A corrugated cable conduit enters the robot's elbow through a bulkhead in a cast cover. The joint there has to keep out dust and splashes to IP54, and that is this part's whole job.

The bulkhead is flat, 5 mm thick, with a 33 mm hole. A plastic fitting with an M32 thread passes through and is drawn up by a lock nut on the far side. Its shoulder is 38 mm across, with a 0.5 mm chamfer at the rim, and is to stand 1.6 mm from the bulkhead when tight. It has no hard stop: the nut sets that gap, on a thread of 1.5 mm pitch. The conduit tugs and sways as the arm moves, but the nut carries that. Expect some grease on the hands that fit it. We build 400 robots a year, with one such joint in each.

The gap is flat and parallel, so a flat rubber ring fills it and no groove is needed. NBR stands the grease.

At 2 mm thick the ring is squeezed by 20% when the shoulder stands at 1.6 mm. To get there, run the nut up until the rubber just touches both faces, then give it a quarter turn more: 1.5 / 4 = 0.38 mm. The bore is 32.5 mm: it slips over the M32 thread, yet is smaller than the 33 mm hole, so the rubber covers the hole's edge. Inside its chamfer the shoulder is flat to 38 - 2 x 0.5 = 37 mm, so shoulder and bulkhead grip the ring over (37 - 33) / 2 = 2 mm all round. The outside is 40 mm, 1 mm past the shoulder, so a ring that sits a little off centre still seals under the full shoulder.

It is cut from sheet on a steel-rule die. A moulded ring would need a mould and gain nothing on two flat faces.

The model, in FreeCAD:

```python
"""Conduit seal."""

import FreeCAD as App
import Part
from FreeCAD import Vector

GASKET = 2
FITTING_THREAD = 32
CONDUIT_SEAL = (FITTING_THREAD + 0.5, 40, GASKET)

bore, d, thickness = CONDUIT_SEAL
seal = Part.makeCylinder(d / 2, thickness)
result = seal.cut(Part.makeCylinder(bore / 2, thickness))

Part.show(result)
```
